The lamp tower of a disinfection robot stands on this plate, and the plate on four posts. Polar positions about the tower's axis, mm; angles count from +x, and the robot drives toward +y.

Below: post tops with M6 threads at (±127, ±78). Above: a 3 mm lamp plate, 284 diameter, held by six M5 screws from below at radius 128, at 45° and every 60°. Twelve M3 screw tips may come through it at radius 120, 10.6° either side of 15° and every 60° on. Screw heads hang below it out to radius 60, and cables rise in the middle.

Spilled water runs off the lamp plate. An 8 mm wide seal must lie outside it, under a deck with a 308 opening. M12 × 1 drain fittings go at radius 148.5, at 48 and 132°.

A push on the robot's head brings 94 N·m here. 300 a year.

The plate joins two screw patterns and also forms the floor of a gutter, so it has to be a closed ring. It is laser cut from 3 mm S235, tapped for the drains and zinc plated against the water.

The outside is 326, so the 8 mm seal lies at its rim and the deck overlaps it by 9 mm. Between the lamp plate and the seal a 13 mm gutter remains, just wide enough for the M12 drain threads and the post screws' heads. The four post holes open into this gutter and metal on metal doesn't hold water, so the post screws go in with sealant under their heads, renewed whenever the tower comes off its posts, and the lamp plate and its M5 and M3 screws are bedded in sealant; otherwise a spill seeps into the base. The 150 bore clears the hanging screw heads and the cables.

Twelve 5 mm holes give the M3 tips room, so the two plates lie flat on each other. The 94 N·m puts about 300 N on each post when the push is straight ahead, and up to about 350 N on one post when it is diagonal. The lamp plate shares the bending, but how far the pair flexes is still to be tested.

The part in build123d (millimetres):

```python
"""Support plate."""

import math
from build123d import *

SIDES = (1, -1)
CLEAR = {3: 3.4, 4: 4.5, 5: 5.5, 6: 6.6}


def polar(r, angle):
    return r * math.cos(math.radians(angle)), r * math.sin(math.radians(angle))


def corners(x, y, at=(0, 0)):
    return [(at[0] + i * x, at[1] + j * y) for j in SIDES for i in SIDES]


POSTS = corners(127, 78)
PLATE_T = 3
SUPPORT_D = 326
DRAINS = [polar(148.5, a) for a in (48, 132)]  # in the gutter round the lamp plate; its floor lies 9 below the live contacts of the lamp holders on that plate, and two fittings of 8 bore pass about 1.4 litres a minute before water reaches them
DRAIN_THREAD = 12
TOWER_TURN, LAMPS = 15, 6
LAMP_ANGLES = [k * 360 / LAMPS for k in range(LAMPS)]
HALF_BAY = 180 / LAMPS
LAMP_R = 118
HOLDER_EAR = 22
BOLT_R = 128
RIB_SCREWS = [polar(BOLT_R, a + HALF_BAY) for a in LAMP_ANGLES]
HOLDER_SCREWS = [(polar(LAMP_R, a)[0] + polar(v, a + 90)[0], polar(LAMP_R, a)[1] + polar(v, a + 90)[1]) for a in LAMP_ANGLES for v in (HOLDER_EAR, -HOLDER_EAR)]


def holes(points, d):
    with BuildSketch() as s:
        with Locations(*points):
            Circle(d / 2)
    return s.sketch


with BuildPart() as p:
    with BuildSketch():
        Circle(SUPPORT_D / 2)
        Circle(75, mode=Mode.SUBTRACT)
        add(holes(POSTS, CLEAR[6]), mode=Mode.SUBTRACT)  # in the gutter: sealant goes under the screws' heads
        add(holes(RIB_SCREWS, CLEAR[5]).rotate(Axis.Z, TOWER_TURN), mode=Mode.SUBTRACT)
        add(holes(HOLDER_SCREWS, 5).rotate(Axis.Z, TOWER_TURN), mode=Mode.SUBTRACT)  # room for the holder screws' tips
        add(holes(DRAINS, DRAIN_THREAD), mode=Mode.SUBTRACT)  # M12 x 1
    extrude(amount=PLATE_T)

result = p.part
```
